- Cools one power transistor on a generator board, in a vented case without a fan, and holds the transistor upright.
- Datum: middle of the transistor's row of legs, on the board's top face.
- The transistor's flat, insulated back stands 3.15 mm behind the datum. Its tab is 2.5 mm thick, with an M3 screw hole 18 mm up.
- The board, 1.6 mm thick, has two 3.5 mm holes, 12 mm either side and 6.15 mm behind the datum.
- Room: 45 mm wide, 55 mm high, and 22 mm deep from the transistor's back.
- Heat: about 3 W, estimated. The air around it is at 60 °C and rises; keep the sink below 110 °C.
- 6,000 a year.

With no fan, the sink needs surface and upright channels. An extruded 6063 profile gives both; it is sawn to 40 mm and stands on its cut end, so the air rises between the fins.

The section is 36 mm wide and 19 mm deep, with six fins of 2 mm and gaps of 4.8 mm. Its outline of about 240 mm, times 40 mm, gives 96 cm². At an assumed 8 W/m²K, 3 W warm it by 3 / (0.0096 x 8) = 39 K, to about 99 °C. This is to be tested.

The base is 6 mm thick because it takes threads both ways. Two M3 holes, threaded 6 mm deep from below, meet the board's holes in the middle of that thickness. The transistor's M3 hole goes through at 18 mm and comes out between the two middle fins, so the drill never meets a fin. An M3 x 8 screw passes the tab and fills 5.5 mm of thread.

CAD program (CadQuery, mm):

```python
"""Heat sink. Its origin is the middle of the transistor's row of legs."""

import cadquery as cq

M3 = 3
M3_CORE = 2.5
FET_BACK = 3.15
FET_HOLE_Z = 18
SINK_W, SINK_DEPTH, SINK_H, SINK_BASE, SINK_TAP = 36, 19, 40, 6, 6
FINS, FIN_T, FIN_R = 6, 2, 0.6
FIN_PITCH = (SINK_W - FIN_T) / (FINS - 1)
SINK_SCREWS = [(x, FET_BACK + SINK_BASE / 2) for x in (-12, 12)]  # from the transistor

fins = (
    cq.Workplane("XY", origin=(0, FET_BACK, 0))
    .rarray(FIN_PITCH, 1, FINS, 1)
    .box(FIN_T, SINK_DEPTH, SINK_H, centered=(True, False, False))
)
body = (
    cq.Workplane("XY", origin=(0, FET_BACK, 0))
    .box(SINK_W, SINK_BASE, SINK_H, centered=(True, False, False))
    .union(fins)
    .edges("|Z")
    .fillet(FIN_R)
)

screws = cq.Workplane("XY").pushPoints(SINK_SCREWS)
fet_hole = (
    cq.Workplane("XZ", origin=(0, 0, FET_HOLE_Z))
    .circle(M3 / 2)
    .extrude(-(FET_BACK + SINK_DEPTH))
)

result = (
    body.cut(screws.circle(M3 / 2).extrude(SINK_TAP))
    .cut(cq.Workplane("XY").pushPoints(SINK_SCREWS).circle(M3_CORE / 2).extrude(SINK_TAP + 2))
    .cut(fet_hole)
)
```
